To trim a submersible after launch, up to six lead plates of 140 × 140 × 12, 2.64 kg each, are hung under its frame at three places, on two plain M8 studs with lock nuts, 90 apart across the vehicle. This piece bridges the two lower rails, which are 280 apart between centres and have pairs of M6 threads 36 apart lengthwise at each place, and it holds the studs midway between the rails. The rails are of anodised aluminium, with bare threads and zinc anodes. The belly's foam has an opening for the lead, but covers the bar's ends with a gap of 1. Lead is changed often with a spanner from below, the crane can double the load, everything is wet with sea water, and six pieces are needed a year.

Six plates weigh 155 N, or 311 N when the crane doubles it. Each stud then pulls 155 N, 95 from its rail: 14.8 N m. A bar of 60 × 8 with an 8 hole has a section modulus of 555 mm³, so it sees 27 MPa.

Strength therefore doesn't set the material; the threads do. The studs screw straight into the bar, with only 8 of thread, and the nuts on them are worked often. Stainless 316 holds such short threads better than aluminium and needs no coating, as its screws join it to the rails' zinc anodes.

A lock nut drags on its stud all the way off, and would turn a plain one out of the bar with it. Both studs are therefore set in the bar with high-strength threadlocker, and its primer for stainless, on clean, dry threads, and it cures for a day before any lead is hung on them. A worn stud then comes out only with heat, for which the bar is taken off the vehicle.

The bar is 300 long, laser-cut with rounded corners, then drilled and tapped. Four countersunk M6 screws hold it to the rails and leave its underside flat, so they clear the foam that covers the bar's ends. The lead plates end 70 short of them.

The part in FreeCAD (millimetres):

```python
"""Trim bar, drawn upside down: z = 0 lies against the rails, and z points down in the vehicle. x runs lengthwise, y across."""

import FreeCAD as App
import Part
from FreeCAD import Vector

RAIL_Y = (130, 150)
RAIL_MID = sum(RAIL_Y) / 2
TRIM_BAR = (60, 300, 8)
TRIM_STUD_Y = 45
UNDER_BOLT = 18
CLEARANCE = {3: 3.4, 4: 4.5, 5: 5.5, 6: 6.6, 8: 9, 10: 11, 12: 13}
COUNTERSINK = {4: 9.8, 6: 13.6, 8: 18.2}


def tapped(at, d, depth):
    """A tapped through hole, its thread at the major diameter."""
    return Part.makeCylinder(d / 2, depth + 2, at - Vector(0, 0, depth + 1))


def clear(at, d, depth):
    """A countersunk clearance hole, down from that point."""
    r = CLEARANCE[d] / 2
    mouth = COUNTERSINK[d] / 2
    points = [(0, -depth - 1), (r, -depth - 1), (r, r - mouth), (mouth, 0), (mouth, 1), (0, 1), (0, -depth - 1)]
    section = Part.Face(Part.makePolygon([Vector(x, 0, z) for x, z in points]))
    return section.revolve(Vector(0, 0, 0), Vector(0, 0, 1), 360).translated(at)


QUARTERS = [(side, level) for level in (1, -1) for side in (1, -1)]


def under_holes(size):
    return [clear(Vector(dx * UNDER_BOLT, side * RAIL_MID, size[2]), 6, size[2]) for dx, side in QUARTERS]


def trim_studs(z):
    return [Vector(0, side * TRIM_STUD_Y, z) for side in (1, -1)]


def trim_bar_holes():
    """The studs are set in their threads with high-strength threadlocker, so that they stay when their lock nuts are undone."""
    return under_holes(TRIM_BAR) + [tapped(at, 8, TRIM_BAR[2]) for at in trim_studs(TRIM_BAR[2])]


length, width, thickness = TRIM_BAR
holes = trim_bar_holes()

part = Part.makeBox(length, width, thickness, Vector(-length / 2, -width / 2, 0))
corners = [e for e in part.Edges if e.BoundBox.ZLength > thickness / 2]
part = part.makeFillet(8, corners)
part = part.cut(holes)

result = part
Part.show(result)
```
